A leg drive of a robot has a frameless motor that turns the wave generator of a 100:1 gear at up to 3,500 rpm. The shaft between them is wanted.

Depths run back from its front face.
- Wave generator: stands on the front face with four M2.5 screws on a 19.5 mm circle. Its sleeve, 25.02 mm bore, reaches back to 4.5 mm.
- Front bearing, 25 × 37 × 7 mm, from 4.5 to 11.5 mm. It takes 88 N of thrust either way.
- Magnet ring, 30 mm bore, glued on from 17 to 29 mm.
- Rear bearing, 17 × 26 × 5 mm, from 32 to 37 mm, free to float in its housing.
- Encoder ring, 15 mm bore, from 39.5 to 43.5 mm, held by a set screw.
- A 10 mm tube, turning at another speed, passes through the middle. A 14 × 3 mm seal at the front keeps grease out.
- Torque: about 1.6 N m at peaks. Eight a year.

All rings round the shaft but the wave generator and front bearing come on from the rear, so the diameters fall toward that end: 33 mm at the magnet ring's stop, 29.96 mm under the magnets, 17.01 mm for the rear bearing and 14.97 mm for the encoder ring.

At 3,500 rpm both bearing rings must sit tight. The journals are therefore 0.01 mm oversize and ground after turning. The front ring lies between a 28 mm shoulder and the wave generator's sleeve, which clamp it and so hold the thrust both ways. Ring and sleeve together are 11.5 mm long, and a ring may be 0.12 mm narrower than its 7 mm. With the same 11.5 mm from shoulder to front face, the wave generator would then land on that face and leave the ring 0.12 mm of play. The front face therefore lies 0.3 mm behind the plane from which the depths above are counted, 11.2 mm from the shoulder. Even with the narrowest ring 0.18 mm stays open there, so the screws draw on the ring. The floor of the seal's recess lies 0.3 mm further back too, so that the 3 mm seal doesn't stand out and meet the wave generator.

The 12 mm bore leaves 1 mm round the inner tube, and opens to 14 mm for the seal. Between that recess and the journal there is just room for the M2.5 threads, with 1.5 mm of metal on either side. The thinnest wall, under the encoder ring, is also 1.5 mm, ample for 1.6 N m.

I use stainless steel 303: it turns cleanly and is barely magnetic next to the encoder.

CAD program (build123d, mm):

```python
"""Rotor shaft. The wave generator's face lies at z = -35, the shaft's front face 0.3 behind it, and its rear end points to -z."""

from collections import namedtuple
from math import cos, radians, sin, tan
from build123d import *

Z = Vector(0, 0, 1)
Metric = namedtuple("Metric", "pitch clear head counterbore key depth")
M = {
    2: Metric(0.4, 2.4, 3.8, 4.4, 1.5, 5),
    2.5: Metric(0.45, 2.9, 4.5, 5.5, 2, 7),
    3: Metric(0.5, 3.4, 5.5, 6.2, 2.5, 10),
    4: Metric(0.7, 4.5, 7, 8, 3, 11),
    5: Metric(0.8, 5.5, 8.5, 10, 4, 14),
    6: Metric(1, 6.6, 10, 11, 5, 14),
}
LEAD_IN = 0.5
PLAY = 0.04
PRESS, FLOAT, END_FLOAT = 0.01, 0.03, 0.5  # one ring of each ball bearing is pressed, and the other slides
CLAMP_GAP = 0.3  # shaft and wave generator stand so far apart, so that their screws draw on the front bearing's ring
Bearing = namedtuple("Bearing", "bore outside width split")
B6803, B6805 = Bearing(17, 26, 5, 20), Bearing(25, 37, 7, 29)


def ring(circle, count, start=0):
    return [(circle / 2 * cos(radians(start + k * 360 / count)), circle / 2 * sin(radians(start + k * 360 / count))) for k in range(count)]


WAVE_Z, WAVE_SCREWS = (-35, -32), ring(19.5, 4)
MOTOR_END = -67
SHAFT_SEAL = (14, 3)
FRONT_BEARING_Z = -46.5
ROTOR_BORE = 30
ROTOR_Z = (-64, -52)
SHAFT_BORE = 12
SHAFT_NOSE = 15
EncoderRing = namedtuple("EncoderRing", "outside bore shoulder")
MOTOR_RING = EncoderRing(30, SHAFT_NOSE, -74.5)
ENCODER_RING_T = 4
SHAFT_END = MOTOR_RING.shoulder - ENCODER_RING_T


def facing(way, points):
    """Places for holes or screws; the z of each points out of the material."""
    return [Plane(p, z_dir=way).location for p in points]


def top(z, spots):
    return facing(Z, [(x, y, z) for x, y in spots])


def cut(tool, places):
    add([place * tool for place in places], mode=Mode.SUBTRACT)


def turned_tool(profile):
    return Solid.revolve(Face(Wire.make_polygon([(r, 0, z) for r, z in profile])), 360, Axis.Z)


def tap(places, m, depth=None):
    """Blind thread; the core hole goes three pitches further and ends in the drill's point."""
    depth, r = depth or M[m].depth, (m - M[m].pitch) / 2
    end = depth + 3 * M[m].pitch
    cut(turned_tool([(0, 0), (m / 2, 0), (m / 2, -depth), (r, -depth), (r, -end), (0, -end - r * tan(radians(31)))]), places)


def revolved(profile):
    """Turns (diameter, z) corners about the z axis."""
    with BuildSketch(Plane.XZ) as section:
        add(Face(Wire.make_polygon([(d / 2, z) for d, z in profile])))
    revolve(section.sketch, Axis.Z)


JOURNALS = [(B6803.bore + PRESS, MOTOR_RING.shoulder, MOTOR_END), (B6805.bore + PRESS, FRONT_BEARING_Z, WAVE_Z[0] - CLAMP_GAP)]  # ground, k5

(rear, neck, step), (front, _, face), magnet, nose, (seal, deep) = *JOURNALS, ROTOR_BORE - PLAY, SHAFT_NOSE - FLOAT, SHAFT_SEAL
with BuildPart() as p:
    revolved([(seal + 0.6, face), (front - 1, face), (front, face - LEAD_IN), (front, FRONT_BEARING_Z), (front + 3, FRONT_BEARING_Z), (front + 3, ROTOR_Z[1] + 3),
              (ROTOR_BORE + 3, ROTOR_Z[1] + 3), (ROTOR_BORE + 3, ROTOR_Z[1]), (magnet, ROTOR_Z[1]), (magnet, ROTOR_Z[0]), (magnet - 2, ROTOR_Z[0] - 1), (magnet - 2, step + END_FLOAT), (rear + 2.5, step + END_FLOAT),
              (rear + 2.5, step), (rear, step), (rear, neck + 0.3), (rear - 0.6, neck), (nose, neck), (nose, SHAFT_END + 0.3), (nose - 0.6, SHAFT_END), (SHAFT_BORE, SHAFT_END),
              (SHAFT_BORE, face - deep), (seal, face - deep), (seal, face - 0.3)])
    tap(top(face, WAVE_SCREWS), 2.5, 6)

result = p.part
```
